Squeezed by the fingers, this lever drives the ratchet of a caulking gun. Its datum is the pivot, a 6 mm rivet between handle walls 18.4 mm apart; the toothed rod runs 28 mm above. It carries a 14.6 mm wide pawl on a 4.5 mm pin with a 3.2 mm riveted end, 16.5 mm from the pivot and, at rest, 54° above the rearward horizontal. The pawl spring's 0.8 mm wire end anchors 8 mm from that pin, forward and 35° down. A fixed 4.5 mm rivet, 18 mm ahead and 1.5 mm above the pivot, must stop the swing at 0 and 49°. Another pawl's boss comes within 18.6 mm of the pivot. The barrel's rear cup, 54.7 mm across on the rod's axis, ends 38 mm ahead of the pivot in an edge rounded to 3.5 mm; the lever must clear it. A return spring, 21 mm across and 13.3 mm long, sits around the pivot with a leg reaching forward. The hand pulls with 150 N at 98 mm; the pivot sees 1.1 kN. 200,000 a year, outdoor use.

The piece must be a comfortable finger face at one end and a fork at the other. A curved channel pressed from 1.2 mm S355 sheet does both. It is 17.6 mm wide, which leaves 0.4 mm to each handle wall, and 15.2 mm inside, enough for pawl and spring. The finger face is 65 mm long with 7 mm edge radii. At the pivot each cheek bears 550 N/(6 × 1.2 mm) = 76 MPa.

The fork's front edge has a radius of 18.1 mm, clear of the other pawl. A curved notch in that edge, 2.6 mm deep, runs over the fixed rivet and ends the swing, so no separate stop is needed.

A 7.5 mm strip of web is slit free and curled forward as a horn above the top finger. This also opens the fork. Holes of 2 mm end the slits so that they don't tear on. The pawl pin's holes are countersunk, because nothing may stand proud. They are made after forming, to line up.

CAD program (CadQuery, mm):

```python
"""Trigger, at rest. Places are (x, z) from a point on the rod's axis, 38 mm ahead of the pivot; x runs to the rear and z up."""

import cadquery as cq
from math import atan2, copysign, cos, degrees, dist, radians, sin

PIVOT = (38, -28)
STOP_PIN = (20, -26.5)
TRIGGER_T, TRIGGER_W, TRIGGER_R = 1.2, 17.6, 7
TRIGGER_TIP, TIP_SLOPE, TRIGGER_BOW = (-56, -90.5), 28, (22, 170)  # bow: angle and radius of the finger face
FORK_SPINE = [("FEED", 2), ("BEND", -13, 40), ("FEED", 14), ("BEND", 38, 14), ("FEED", 30)]
HORN_SPINE = [("FEED", 2), ("BEND", 42, 22), ("BEND", 32, 12)]
HORN_W, HORN_SLIT = 7.5, 1.2
RELIEF_D = 2  # holes that keep the slits from tearing on
TRIGGER_EDGE = [(-46, -92), (-24, -82), (-8, -68), (6, -57), (26, -44.5), (43, -37.5)]
ARM, ARM_ANGLE, ARM_BOSS, FORK_R = 16.5, 54, 5.2, 18.1  # the fork that carries the drive pawl
TOE_HOLE, TOE_SEAT = 1.4, (8, 215)  # anchors the drive spring: distance and direction from the pawl's rivet
STROKE, STOP_GAP, STOP_PLAY = 49, 0.3, 0.05  # a notch in the fork ends the stroke on the stop rivet, with the finger face 9 mm proud of the grip
PIN_D, PLAY = 4.5, 0.2  # of a pin in a punched hole, before the coat
PIVOT_RIVET = (6, 4.2, 9, 1.8, 7.2)
SMALL_RIVET = (PIN_D, 3.2, 7, 1.3, 5.6)
PAWL_RIVET, SINK = SMALL_RIVET[:2], 0.6  # countersunk at both ends, to pass between the handle's cheeks


def polar(start, length, angle):
    return start[0] + length * cos(radians(angle)), start[1] + length * sin(radians(angle))


def bearing(start, end):
    return degrees(atan2(end[1] - start[1], end[0] - start[0])) % 360


DRIVE_PIN = polar(PIVOT, ARM, ARM_ANGLE)
TRIGGER_HOLES = [(PIVOT, PIVOT_RIVET[0] + PLAY), (polar(DRIVE_PIN, *TOE_SEAT), TOE_HOLE)]
SUNK_HOLES = [(side, d + PLAY / 2) for side, d in zip((1, -1), PAWL_RIVET)]


def path(table, start, heading):
    """Centre line of a bend table in the XZ plane: FEED length, BEND angle and radius."""
    line = cq.Workplane("XZ").moveTo(*start)
    for move, size, *bend in table:
        if move == "FEED":
            start = polar(start, size, heading)
            line = line.lineTo(*start)
        else:
            radius, side = bend[0], copysign(90, size)
            centre = polar(start, radius, heading + side)
            middle = polar(centre, radius, heading - side + size / 2)
            start = polar(centre, radius, heading - side + size)
            line = line.threePointArc(middle, start)
            heading += size
    return line.wire().val()


def trigger_spine(table=(), lead=15):
    """Crown of the trigger, from ahead of its tip along the finger face, and on along the fork or the horn."""
    start = polar(TRIGGER_TIP, -lead, TIP_SLOPE)
    return path([("FEED", lead), ("BEND", *TRIGGER_BOW), *table], start, TIP_SLOPE)


def trigger_core(table, inset):
    """The room that the trigger's outer (inset 0) or inner face closes in."""
    spine = trigger_spine(table)
    half, r = TRIGGER_W / 2 - inset, TRIGGER_R - inset
    bottom = -inset - 2 * TRIGGER_W
    return (
        cq.Workplane(cq.Plane(spine.positionAt(0), (0, 1, 0), spine.tangentAt(0)))
        .moveTo(-half, bottom)
        .lineTo(-half, -inset - r)
        .tangentArcPoint((r - half, -inset), relative=False)
        .lineTo(half - r, -inset)
        .tangentArcPoint((half, -inset - r), relative=False)
        .lineTo(half, bottom)
        .close()
        .sweep(spine, transition="transformed")
    )


crown = trigger_spine()
HORN_ROOT = cq.Plane(crown.positionAt(1), crown.tangentAt(1), crown.tangentAt(1).cross(cq.Vector(0, 1, 0)))
SLIT_ENDS = [(0, side * (HORN_W + HORN_SLIT) / 2) for side in (1, -1)]


def horn_lane(width):
    """The strip of web that is parted from the cheeks to form the finger horn."""
    return cq.Workplane(HORN_ROOT).box(90, width, 80, centered=(False, True, True))


nose, foot = polar(TRIGGER_TIP, 3, TIP_SLOPE + 110), STOP_PIN[1] - PIN_D / 2 - STOP_PLAY
stop_r, at_rest = dist(PIVOT, STOP_PIN), bearing(PIVOT, STOP_PIN)
spare = degrees((STOP_GAP - STOP_PLAY) / stop_r)

horn = trigger_core(HORN_SPINE, 0).cut(trigger_core(HORN_SPINE, TRIGGER_T)).intersect(horn_lane(HORN_W))

# side view of the trigger
edge = cq.Edge.makeSpline([cq.Vector(*point) for point in TRIGGER_EDGE])
tip = cq.Edge.makeTangentArc(edge.startPoint(), -edge.tangentAt(0), cq.Vector(*nose))
boss = [polar(DRIVE_PIN, ARM_BOSS, ARM_ANGLE + angle) for angle in (-80, -20, 40)]
front = [
    polar(PIVOT, FORK_R, 90),
    polar(PIVOT, FORK_R, 135),
    (PIVOT[0] - (FORK_R**2 - (foot - PIVOT[1]) ** 2) ** 0.5, foot),
]

# the round between the curved edge and the arm touches both: find where it leaves the curve
corner = TRIGGER_EDGE[-1]
rise = bearing(corner, boss[0])
low, high = edge.paramAt(0.9), edge.paramAt(1)
for _ in range(50):
    leave = (low + high) / 2
    point = edge.positionAt(leave, mode="parameter")
    tangent = edge.tangentAt(leave, mode="parameter")
    slope = bearing((0, 0), (tangent.x, tangent.y))
    centre = polar((point.x, point.y), ARM_BOSS, slope + 90)
    if dist(corner, centre) * sin(radians(bearing(corner, centre) - rise)) > ARM_BOSS:
        low = leave
    else:
        high = leave
bend = [polar(centre, ARM_BOSS, angle - 90) for angle in (slope, (slope + rise) / 2, rise)]

outline = (
    cq.Sketch()
    .edge(edge.trim(edge.paramAt(0), leave))
    .arc(bend[0], bend[1], bend[2])
    .segment(bend[2], boss[0])
    .arc(boss[0], boss[1], boss[2])
    .segment(boss[2], front[0])
    .arc(front[0], front[1], front[2])
    .segment(front[2], (nose[0], foot))
    .segment((nose[0], foot), nose)
    .edge(tip)
    .assemble()
)

# notch for the stop rivet
notch_r = PIN_D / 2 + STOP_GAP
first, last = at_rest - spare, at_rest + spare - STROKE
middle = (first + last) / 2
inner, outer = stop_r - notch_r, stop_r + notch_r
profile = (
    cq.Workplane("XZ")
    .placeSketch(outline)
    .extrude(TRIGGER_W, both=True)
    .moveTo(*polar(PIVOT, inner, first))
    .threePointArc(polar(PIVOT, inner, middle), polar(PIVOT, inner, last))
    .threePointArc(polar(polar(PIVOT, stop_r, last), notch_r, last - 90), polar(PIVOT, outer, last))
    .threePointArc(polar(PIVOT, outer, middle), polar(PIVOT, outer, first))
    .threePointArc(polar(polar(PIVOT, stop_r, first), notch_r, first + 90), polar(PIVOT, inner, first))
    .close()
    .extrude(TRIGGER_W, both=True, combine="cut")
)
for place, d in TRIGGER_HOLES:
    profile = profile.moveTo(*place).circle(d / 2).extrude(TRIGGER_W, both=True, combine="cut")

trigger = (
    trigger_core(FORK_SPINE, 0)
    .cut(trigger_core(FORK_SPINE, TRIGGER_T))
    .cut(horn_lane(HORN_W + 2 * HORN_SLIT))
    .intersect(profile)
    .union(horn)
    .cut(cq.Workplane(HORN_ROOT).pushPoints(SLIT_ENDS).circle(RELIEF_D / 2).extrude(TRIGGER_R, both=True))
)
for side, d in SUNK_HOLES:
    cheek = cq.Plane((DRIVE_PIN[0], side * TRIGGER_W / 2, DRIVE_PIN[1]), (1, 0, 0), (0, side, 0))
    trigger = trigger.copyWorkplane(cq.Workplane(cheek)).cskHole(d, d + 2 * SINK, 90, TRIGGER_W / 2)

result = trigger
```
